Two bearings with 22 mm outer rings sit in a bore, their front face 2 mm below the face of the housing. A part is needed to clamp those outer rings and hold them against 1.8 kN pushing outward. The housing's face is 40 mm wide, ends 15 mm above the axis and has four M3 threads on a 20 mm square about the axis. An 18 mm locknut turns with the shaft on the same axis; it may overlap this part along the axis, so it must run through the middle without touching. The rings' position varies with bearing tolerances, yet they must always be clamped. It works in grease, indoors; 1,200 a year.

The outer rings must be pressed before the flange touches the housing. A spigot 2.5 mm long reaches 2 mm down to the rings and leaves a 0.5 mm gap under the flange, which absorbs the tolerances. The spigot is 21.9 mm in diameter, to slip into the 22 mm bore.

The hole is 19 mm, so the locknut has 0.5 mm all round and the spigot still covers the edge of the outer ring. The flange is 3 mm thick. It stays clear of the housing, so the screws' tightening bends it. To keep the rings clamped, each screw must pull with more than 1,800 / 4 = 450 N, at about 4 mm from the middle of the spigot's rim. Tightened to 0.5 N m, with thread locker, an M3 screw pulls with about 0.5 / (0.2 × 0.003) = 830 N. The flange is narrowest midway between the screws, with 4.5 mm on each side of the hole. Cut there, each half has two screws 10 mm from the cut and the rim's push 6.5 mm from it on average, so each side of the hole is bent with 2 × 830 × (10 − 6.5) / 2 = 2,900 N mm. The flange alone would see 2,900 / (4.5 × 3² / 6) = 430 MPa, too much, as cold-drawn free-cutting steel yields at about 375 MPa. The spigot, 1.45 mm thick and 2.5 mm long, brings the section to 33 mm⁴, with the rim 3.4 mm from its neutral axis: 2,900 × 3.4 / 33 = 300 MPa. The usual 1.2 N m for an M3 would bend the flange for good, so the assembly drawing must call for 0.5 N m.

Free-cutting steel is turned with flange, spigot and hole on one axis. The flange is then milled to a 28 mm square, with its corners left round at 37 mm, and blackened.

CAD program (FreeCAD, mm):

```python
"""Bearing retainer. The flange's outer face lies at z = 0, and the spigot points up, toward the rings; the housing's face is at z = 3.5."""

import FreeCAD as App
import Part
from FreeCAD import Vector

EDGE = 0.3  # broken edges
CLEARANCE = {1.6: 1.8, 2.5: 2.9, 3: 3.4, 4: 4.5}  # ISO 273 medium
THRUST_BEARING = (8, 22, 7)
BLOCK_SEAT_DEPTH = 16
RETAINER_W = 28
RETAINER_D = 37
RETAINER_T = 3
RETAINER_BORE = 19
RETAINER_HOLES = 20
RETAINER_GAP = 0.5  # under the flange, so that the spigot clamps the outer rings at any tolerance
SPIGOT_D, SPIGOT_L = THRUST_BEARING[1] - 0.1, BLOCK_SEAT_DEPTH - 2 * THRUST_BEARING[2] + RETAINER_GAP


def corners(u, v):
    """The four corners of a rectangle about the origin."""
    return [(-u / 2, -v / 2), (u / 2, -v / 2), (u / 2, v / 2), (-u / 2, v / 2)]


height = RETAINER_T + SPIGOT_L

flange = Part.makeCylinder(RETAINER_D / 2, RETAINER_T).common(
    Part.makeBox(RETAINER_W, RETAINER_W, RETAINER_T, Vector(-RETAINER_W / 2, -RETAINER_W / 2, 0))
)
spigot = Part.makeCylinder(SPIGOT_D / 2, height)
spigot = spigot.makeChamfer(EDGE, [e for e in spigot.Edges if e.CenterOfMass.z > height - 0.01])
retainer = flange.fuse(spigot).removeSplitter()

holes = [Part.makeCylinder(RETAINER_BORE / 2, height + 2, Vector(0, 0, -1))]
for x, y in corners(RETAINER_HOLES, RETAINER_HOLES):
    holes.append(Part.makeCylinder(CLEARANCE[3] / 2, height + 2, Vector(x, y, -1)))
retainer = retainer.cut(holes).removeSplitter()

result = retainer
Part.show(result)
```
